A steel dispensing nozzle hangs upright at the end of a level arm. It comes off for autoclaving, and this part, which stays on the stand, grips it.
- Arm: 10 mm bar with a spigot 6.9 mm across and 9 mm long. A 2 mm pin, 12 mm long, crosses the spigot level, 5 mm from its shoulder. The shoulder is 45 mm from the nozzle's axis.
- Nozzle: gripped on a steel collar 15 mm across and 18 mm long, whose top is 6 mm above the arm's axis. A silicone tube, about 12 mm across, stands on top of the collar.
- The nozzle weighs 70 g, and its tube may pull with 3 N. It must not slip.
- One screwdriver releases it. Overtightening must do no harm.
- Wiped with 70% ethanol.
- 3,000 a year.

Two jaws that flex towards each other grip the collar. Acetal bends repeatedly without cracking, stands ethanol, and moulds socket and jaws in one piece. The cross holes are drilled.

Each jaw has a vee of two flats, so the collar is centred on four lines. The jaws hinge on webs 2.2 mm thick, beside a round hole 29.5 mm behind the nozzle's axis.

An M3 screw, in a threaded insert, crosses the jaws 8.5 mm in front of the hinge. So 8.5 / 29.5, or 0.29 of its force, reaches the collar. At 0.1 N m the screw pulls about 167 N and each jaw presses with 48 N. Over the four flats, at friction of 0.2, that holds about 25 N, against less than 4 N.

If the screw is overtightened, the 1.5 mm slit beside it closes and takes the rest. The socket is 7 mm across and 9.5 mm deep, so the arm's shoulder seats before the spigot bottoms.

The model, in OpenSCAD:

```openscad
// Nozzle holder. A socket for the arm and two vee jaws that a screw draws together; the nozzle stands on the z axis.

$fn = 96;
eps = 0.01;

DRAFT = 0.6;
ARM_FRONT = 82;
PIN_Y = 5;
SPIGOT_D = 7;
SPIGOT_L = 9;
REACH = 127;
SOCKET_HALF = 6;
PINCH_Y = 21;
JAW_TOP = 10.5;
JAW_END = -7.5;
JAW_VEE = 40;
JAW_CHANNEL = [16, 2.1, 12.5];
SLIT = 1.5;
HINGE_Y = 29.5;
HINGE_T = 2.2;  // the jaws hinge on two thin webs, so that 0.29 of the screw's force reaches the collar
COLLAR_D = 15;

drilled = true;

back = REACH - ARM_FRONT;
low = -SOCKET_HALF;
neck = PINCH_Y - 3.5;
half_h = 12;
seat = [for (x = [5, COLLAR_D / 2 + 0.3])
    [x, (COLLAR_D / 2 - 0.02 - x * cos(JAW_VEE)) / sin(JAW_VEE)]];

plan = mirrored([
    [SLIT / 2, HINGE_Y], [SLIT / 2, neck], [5, 7],
    seat[0], seat[1], [seat[1].x, -seat[1].y], [seat[0].x, -seat[0].y],
    [5, JAW_END], [10.5, JAW_END], [10.5, 8], [SOCKET_HALF, neck], [SOCKET_HALF, back]
]);

function mirrored(half) =
    concat(half, [for (i = [len(half) - 1 : -1 : 0]) [-half[i].x, half[i].y]]);

// Inward normal of the edge from a to b, in a counterclockwise outline.
function inward(a, b) = [a.y - b.y, b.x - a.x] / norm(b - a);

// The outline with each edge moved inward by d, its corners kept sharp.
function inset(p, d) = let (n = len(p)) [
    for (i = [0 : n - 1])
        let (u = inward(p[(i + n - 1) % n], p[i]), v = inward(p[i], p[(i + 1) % n]))
        p[i] + d * (u + v) / (1 + u * v)
];

// An outline at z = 0, drawn out to h both ways; it narrows on the way by its draft.
module prism(outline, h) {
    n = len(outline);
    end = inset(outline, h * tan(DRAFT));
    polyhedron(
        points = concat(
            [for (p = end) [p.x, p.y, -h]],
            [for (p = outline) [p.x, p.y, 0]],
            [for (p = end) [p.x, p.y, h]]
        ),
        faces = concat(
            [[for (i = [0 : n - 1]) i]],
            [for (k = [0, n], i = [0 : n - 1]) [k + i, k + n + i, k + n + (i + 1) % n]],
            [for (k = [0, n], i = [0 : n - 1]) [k + i, k + n + (i + 1) % n, k + (i + 1) % n]],
            [[for (i = [n - 1 : -1 : 0]) 2 * n + i]]
        )
    );
}

// The round end of the slit, widening by the draft away from z = 0.
module hinge_hole() {
    r = SOCKET_HALF - HINGE_T;
    wide = r + half_h * tan(DRAFT);
    translate([0, HINGE_Y, 0])
        rotate_extrude()
            polygon([[0, -half_h], [wide, -half_h], [r, 0], [wide, half_h], [0, half_h]]);
}

// The side view: high at the jaws, with an arc down to the socket.
module side_profile() {
    run = neck - 2;
    drop = JAW_TOP - SOCKET_HALF;
    r = (run * run + drop * drop) / (2 * drop);
    sweep = asin(run / r);
    steps = 32;
    polygon(concat(
        [[back + 1, SOCKET_HALF], [back + 1, low], [JAW_END - 1, low], [JAW_END - 1, JAW_TOP]],
        [for (i = [0 : steps])
            let (a = sweep * i / steps)
            [2 + r * sin(a), JAW_TOP - r + r * cos(a)]]
    ));
}

// The room between the two lips at the end of each jaw.
module jaw_channel() {
    translate([-JAW_CHANNEL.x / 2, JAW_END - eps, (JAW_TOP - SOCKET_HALF - JAW_CHANNEL.z) / 2])
        cube(JAW_CHANNEL + [0, eps, 0]);
}

// A round hole along x, d across.
module cross_hole(y, d, x0, x1) {
    translate([x0, y, 0])
        rotate([0, 90, 0])
            cylinder(d = d, h = x1 - x0);
}

difference() {
    intersection() {
        prism(plan, half_h);
        rotate([90, 0, 90])
            linear_extrude(height = 2 * half_h, center = true)
                side_profile();
    }
    hinge_hole();
    jaw_channel();
    translate([0, back + eps, 0])
        rotate([90, 0, 0])
            cylinder(d = SPIGOT_D, h = SPIGOT_L + 0.5 + eps);
    if (drilled) {
        cross_hole(back - PIN_Y, 2, -10, 10);
        cross_hole(PINCH_Y, 3.4, -10, 10);
        cross_hole(PINCH_Y, 4, -10, 4 - SOCKET_HALF);
    }
}
```
